Last gear and output shaft of a servo: 3.48 N m stalled, 1.16 rated. Heights count from its lower end, mm.

- Driving pinion: 11 teeth, module 0.4, 20 degrees, shift +0.5, at 10.8 standard centres, heights 1.6 to 7.0. Above it, on that axis, a Ø14.7 wheel spans 7.0 to 9.4.
- Lower bearing 6x13x3.5, heights 0 to 3.5, its bore on a fixed post. The gear holds the outer ring.
- Upper bearing, same size, heights 9.9 to 13.4, outer ring fixed. End float 0.1.
- An O-ring seals on a Ø6 shaft at 13.5 to 14.5.
- Output: 25-tooth, 5.9 servo spline with M3 centre thread, from about 15 to 19.6. A link may add 174 N sideways, from a horn hole 20 off the axis, 7.3 above the spline's foot.
- A split sensor blade, 2.08 thick until its slot squeezes it to 2, and under 4 wide, rises through the post to height 5.4.
- Room: 15.4 wide below height 1.5, 18.2 above.
- 3,000 a year.

One piece from gear to spline leaves no joint to slip at 3.48 N m. It is turned from 16MnCr5 bar, then broached, hobbed, case-hardened and ground at the bearing seats.

The centres give 43 teeth, 17.6 mm over the tips. On a 5 mm face the flanks see about 2,120 MPa stalled and 1,230 rated, within the 2,400 and 1,500 that a hardened case bears.

The lower bearing sits inside the gear, in a 12.99 mm bore with a 15 mm skirt below the teeth. That leaves 1.4 mm of rim under the tooth roots. Above it, a chamfered slot 2 mm wide takes the sensor blade.

A 6.5 mm collar ends at height 9.8, 0.1 short of the upper bearing, and touches only its inner ring. It also passes the neighbouring wheel with 0.2 mm to spare, or 0.16 at its filleted foot.

The spline is broached into a round groove, 4.8 mm across. Around the M3 thread this is the weakest section: 189 MPa in torsion, about 355 equivalent with link bending.

CAD program (build123d, mm):

```python
"""Output gear, with its lower end on z = 0.

SPINE_Z (the foot of the upper bearing), POST_SHOULDER_Z, OUTPUT_Z, COLLAR_Z and SPLINE_TOP count from 0.2 below that end.
"""

from math import acos, cos, pi, radians, sin, tan
from typing import NamedTuple
from build123d import *

LEAD_IN = 0.3
SPINE_Z = 10.1
POST_SHOULDER_Z = 0.2


class Gear(NamedTuple):
    module: float
    teeth: int
    shift: float
    angle: float = 20
    topped: float = 0  # modules taken off the tips of a pinion that would end in an edge
    backlash: float = 0.015  # taken off the teeth

    @property
    def pitch(self):
        return self.module * self.teeth

    @property
    def tip(self):
        return self.pitch + 2 * self.module * (1 + self.shift - self.topped)

    @property
    def root(self):
        return self.pitch - 2 * self.module * (1.25 - self.shift)


OUTPUT_WHEEL = Gear(0.4, 43, -0.5, backlash=0.01)
SPLINE = Gear(0.22, 25, -0.09, 30)  # 25T servo spline, 5.9 over the teeth
END_FLOAT = 0.1
EDGE = 0.1
BEARING_BORE = 6
BEARING_D = 13
BEARING_W = 3.5
BEARING_RELIEF = 11.5
SEAT_D, JOURNAL_D = BEARING_D - 0.01, BEARING_BORE - 0.01  # N7 seats; shaft and post are g6
OUTPUT_Z, SKIRT_D, SKIRT_H = POST_SHOULDER_Z, 15, 1.7  # a skirt under the teeth holds the lower bearing, 9.9 from the upper one
OUTPUT_FACE, COLLAR_D, COLLAR_R, RELIEF_DEEP = 5, 6.5, 0.5, 0.3
COLLAR_Z = SPINE_Z - END_FLOAT  # closing the case puts no load on the bearings
SPLINE_TOP, SPLINE_L, SPLINE_CHAMFER = 19.8, 4.6, 0.4
RUNOUT_D, RUNOUT_R = 4.8, 0.5  # the spline is broached into this round groove
SHAFT_TAP, SHAFT_DRILL = 6, 7  # M3
SLOT_L, SLOT_W, SLOT_R, SLOT_DEEP = 5.4, 2, 0.8, 1.8
UP = (Align.CENTER, Align.CENTER, Align.MIN)


def level(z):
    return Plane.XY.offset(z)


def edges_at(part, z):
    return part.edges().filter_by(lambda e: abs(e.bounding_box().min.Z - z) < 1e-4 and e.bounding_box().size.Z < 1e-4)


def circles_at(part, z, d):
    return edges_at(part, z).filter_by(GeomType.CIRCLE).filter_by(lambda e: abs(2 * e.radius - d) < 1e-4)


def face_at(part, z):
    return part.faces().filter_by(Plane.XY).filter_by(lambda f: abs(f.center().Z - z) < 1e-4).sort_by(SortBy.AREA)[-1]


def polar(r, angle):
    return r * cos(angle), r * sin(angle)


def teeth_outline(gear, tip=None, play=0.0):
    """Involute teeth, the first on +x; tip cuts them down to that diameter, and play widens them for a socket."""
    pressure = radians(gear.angle)
    base, root, top = gear.pitch / 2 * cos(pressure), gear.root / 2, (tip or gear.tip) / 2
    thickness = gear.module * (pi / 2 + 2 * gear.shift * tan(pressure)) - gear.backlash + play
    start = max(base, root)
    radii = [start + (top - start) * (k / 4) ** 1.5 for k in range(5)]
    rolls = [acos(min(base / r, 1)) for r in radii]
    flank = [(r, thickness / gear.pitch + tan(pressure) - pressure - tan(a) + a) for r, a in zip(radii, rolls)]
    foot, head, step = flank[0][1], flank[-1][1], 2 * pi / gear.teeth
    edges = []
    for middle in (k * step for k in range(gear.teeth)):
        for side in (-1, 1):
            edges.append(Edge.make_spline([Vector(polar(r, middle + side * half)) for r, half in flank]))
            if root < base:
                edges.append(Edge.make_line(polar(root, middle + side * foot), polar(base, middle + side * foot)))
        edges.append(Edge.make_three_point_arc(*[polar(top, middle + a) for a in (-head, 0, head)]))
        edges.append(Edge.make_three_point_arc(*[polar(root, middle + a) for a in (foot, step / 2, step - foot)]))
    face = Face(Wire(edges))
    return face if face.normal_at().Z > 0 else -face


shoulder, top, roof = COLLAR_Z - OUTPUT_Z, SPLINE_TOP - OUTPUT_Z, BEARING_W + RELIEF_DEEP
with BuildPart() as spline:
    extrude(teeth_outline(SPLINE), amount=SPLINE_L)
    with BuildSketch(Plane.XZ):
        r = SPLINE.tip / 2
        Polygon((r - SPLINE_CHAMFER, SPLINE_L), (r + EDGE, SPLINE_L - SPLINE_CHAMFER - EDGE), (r + EDGE, SPLINE_L), align=None)
    revolve(axis=Axis.Z, mode=Mode.SUBTRACT)
with BuildPart() as gear:
    Cylinder(SKIRT_D / 2, SKIRT_H, align=UP)
    extrude(level(SKIRT_H) * teeth_outline(OUTPUT_WHEEL), amount=OUTPUT_FACE)
    Cylinder(COLLAR_D / 2, shoulder, align=UP)
    fillet(circles_at(gear, SKIRT_H + OUTPUT_FACE, COLLAR_D), COLLAR_R)
    Cylinder(JOURNAL_D / 2, top - SPLINE_L, align=UP)
    with Locations((0, 0, top - SPLINE_L)):
        add(spline.part)
    with BuildSketch(Plane.XZ):
        with Locations((RUNOUT_D / 2, top - SPLINE_L)):
            SlotOverall(JOURNAL_D, 2 * RUNOUT_R, align=(Align.MIN, Align.CENTER))
    revolve(axis=Axis.Z, mode=Mode.SUBTRACT)
    Cylinder(SEAT_D / 2, BEARING_W, align=UP, mode=Mode.SUBTRACT)
    Cylinder(BEARING_RELIEF / 2, roof, align=UP, mode=Mode.SUBTRACT)
    chamfer(circles_at(gear, 0, SEAT_D), LEAD_IN)
    with BuildSketch(level(roof)):
        RectangleRounded(SLOT_L, SLOT_W, SLOT_R)
    extrude(amount=SLOT_DEEP, mode=Mode.SUBTRACT)
    chamfer(face_at(gear, roof).inner_wires()[0].edges(), LEAD_IN)
    with Locations(level(top)):
        CounterSinkHole(1.5, 1.5 + LEAD_IN, SHAFT_TAP, counter_sink_angle=90)
        Hole(1.25, SHAFT_DRILL)

result = gear.part
```
